If control is lost, a robot's elbow must be stopped by a piece that gives way and is then replaced. It is bonded into a pocket 13 mm wide and 36 mm deep in the aluminium arm, with back corners of 4 mm radius, 58.5 mm from the joint's axis. A steel post strikes it squarely. Pocket back and post are 32 mm apart at first touch, including a soft pad of 29 by 10 by 2 mm that this piece carries. The joint drive's 610 N m must leave no lasting mark. A crash brings 76 J, to be taken within 5 degrees and with never more than 20.5 kN. The groove round it is 17 mm wide, but its round end narrows it to 14.4 mm at 8 mm from the pocket's back. Two per robot, 600 a year.

Five degrees at 58.5 mm are 5.1 mm, so the mean force must be about 76 / 5.1 = 15 kN, while the drive already pushes with 610 / 0.0585 = 10.4 kN. That is a narrow band, and a thin steel tube that folds at a nearly even force suits it.

The tube is 11.5 mm outside with a 1 mm wall, 16 mm long. Its 33 mm² yield at 33 × 345 = 11.4 kN in normalised S355. The fold has nearly 3 mm of room on each side at the tube's middle, but only about 1.4 mm right at the heel, where the groove's round end closes in; the tube crushed from each lot must show that its fold clears this.

Heel, tube and head are one piece. The heel, 8 mm thick and 12.5 by 32 mm, beds in the pocket with room for glue. The head is 6 mm thick under a 1 mm recess that holds the pad. Inside and outside of the wall are turned in one chucking, so the wall is even all round. Energy depends on the steel's lot, so one of each lot is crushed by 5 mm and must take 82 J.

CAD program (OpenSCAD, mm):

```openscad
/* J3 crush tube. One tube of each lot is crushed by 5 on a press, and must take 82 J or more, at 20.5 kN at most; a harder lot gets a thinner wall. Laid in the arm's pocket afterwards, its fold must clear the groove's round end. */

$fn = 96;
eps = 0.01;

BUFFER_HIGH = 32;
BUFFER_CORNER = 4;

// a crush tube's head, its pad's seat and margin, and the room for glue round pad and heel
CRUSH_HEAD = 6;
CRUSH_RECESS = 1;
CRUSH_MARGIN = 1.5;
CRUSH_PLAY = 0.5;

buffer_long = 32;  // with its tube
buffer_wide = 13;
buffer_pad = 2;    // its pad's thickness

tube_bore = 9.5;
tube_wall = 1;
tube_root = 0.4;
tube_heel = 8;

crush_half = (buffer_wide - CRUSH_PLAY) / 2;
pad_seat = buffer_long - buffer_pad;
top = pad_seat + CRUSH_RECESS;

// The outside diameter of the wall that folds, and its span.
outside = tube_bore + 2 * tube_wall;
neck = [tube_heel, pad_seat - CRUSH_HEAD];

pad_size = [BUFFER_HIGH - 2 * CRUSH_MARGIN, buffer_wide - 2 * CRUSH_MARGIN];

module rounded(size, r) {
    offset(r = r)
        translate([r, r])
            square([size[0] - 2 * r, size[1] - 2 * r]);
}

module pad_outline(play = 0) {
    size = [pad_size[0] + play, pad_size[1] + play];
    translate(-size / 2)
        rounded(size, BUFFER_CORNER);
}

module body() {
    rotate([90, 0, 90])
        linear_extrude(BUFFER_HIGH, center = true)
            hull() {
                for (side = [-1, 1])
                    translate([side * (crush_half - BUFFER_CORNER), BUFFER_CORNER])
                        circle(BUFFER_CORNER);
                translate([-crush_half, BUFFER_CORNER])
                    square([2 * crush_half, top - BUFFER_CORNER]);
            }
}

module neck_groove() {
    rotate_extrude()
        translate([outside / 2, neck[0]])
            rounded([BUFFER_HIGH - outside / 2, neck[1] - neck[0]], tube_root);
}

difference() {
    body();
    neck_groove();
    translate([0, 0, -eps])
        cylinder(d = tube_bore, h = neck[1] + eps);
    translate([0, 0, pad_seat])
        linear_extrude(CRUSH_RECESS + eps)
            pad_outline(CRUSH_PLAY);
}
```
